An incubator takes its mains and gas through a panel low on its back. Users push and pull the plug there; allow 50 N. Widths are from the cabinet's middle, right positive seen from the front; heights are from the ground.

The panel covers the 620 mm wide cabinet from 25 mm up to the rear cover's edge at 105 mm. It lies on the side walls' rear flanges, whose inner edges are at ±282 mm, with M4 threads at ±298 mm.

All fittings are centred at 63 mm height, like those threads:
- snap-in IEC C14 inlet, body 27 x 31 mm, at -250
- snap-in mains switch, body 19 x 12.7 mm, tabs reaching 17 mm in, at -200
- four M8 hose fittings at -140, -100, -50 and 70

Both snap-in units clip behind a 1 mm edge. Hoses and leads cross inside, from 26 mm in front of the panel's outer face. The room is dry. Make 2,000 a year.

The plug decides the shape. A flat strip 79 mm high and 1 mm thick, held by screws 596 mm apart, would bow by about 50 x 48² x 548² / (3 x 210,000 x 6.6 x 596) = 14 mm when 50 N acts 48 mm from one screw. The inlet's clips call for 1 mm sheet, so I stiffen it with a fold instead of thickness.

The top edge turns 24 mm into the cabinet. This flange also roofs the switch's 17 mm tabs against anything that drops from above, and stops 2 mm short of the leads. It is 560 mm long, which leaves 2 mm to the side flanges at each end.

The panel is laser cut from galvanised steel and folded. It needs no paint in a dry room, and its bare face lets the screws earth it.

The inlet's opening has 0.2 mm a side and the switch's 0.1 mm, so both sit firmly. The hose fittings have 8.2 mm holes.

The model, in CadQuery:

```python
"""Connection panel, lying on its outer face: X is the width from the cabinet's middle, Y the height from the ground, and Z points into the cabinet."""

import cadquery as cq

WIDTH = 620
UNDERSIDE = 25
DECK = 105
EDGE = WIDTH / 2
SHEET = 1
SEAM = DECK - 0.5
BAY_MID = 63
SIDE_FLANGE = (54, 28)
SPACER_X = 298
GAS_X = (-100, -50)
SAMPLE_X = -140
OUTLET_X = 70
INLET_X = -250
MAINS_X = -200
SIDES = (-1, 1)

REAR_SCREWS = [(s * SPACER_X, BAY_MID) for s in SIDES]
FITTINGS = [(x, BAY_MID) for x in (*GAS_X, SAMPLE_X, OUTLET_X)]

top, half = SEAM - 0.5, EDGE - SIDE_FLANGE[1] - 2
flange_height = 24
bend = 2 * SHEET  # outer radius of the fold

# flat plate, notched along its top edge for the flange and its corner reliefs
plate = (
    cq.Workplane("XY")
    .center(0, (top + UNDERSIDE) / 2)
    .rect(WIDTH, top - UNDERSIDE)
    .extrude(SHEET)
    .edges("|Z")
    .fillet(1)
    .cut(cq.Workplane("XY").box(2 * half + 3, 5, 8).translate((0, top, 0)))
)

# top edge folded up
flange = (
    cq.Workplane("YZ")
    .moveTo(top - 10, 0)
    .lineTo(top - bend, 0)
    .tangentArcPoint((top, bend), relative=False)
    .lineTo(top, flange_height)
    .lineTo(top - SHEET, flange_height)
    .lineTo(top - SHEET, bend)
    .tangentArcPoint((top - bend, SHEET), relative=False)
    .lineTo(top - 10, SHEET)
    .close()
    .extrude(half, both=True)
)

panel = (
    plate.union(flange)
    .copyWorkplane(cq.Workplane("XY"))
    .pushPoints([(INLET_X, BAY_MID)])
    .rect(27.4, 31.4)  # snap-in IEC C14 inlet
    .cutBlind(SHEET)
    .pushPoints([(MAINS_X, BAY_MID)])
    .rect(19.2, 12.9)
    .cutBlind(SHEET)
    .pushPoints(FITTINGS)
    .circle(8.2 / 2)
    .cutBlind(SHEET)
    .pushPoints(REAR_SCREWS)
    .circle(4.5 / 2)
    .cutBlind(SHEET)
)

result = panel
```
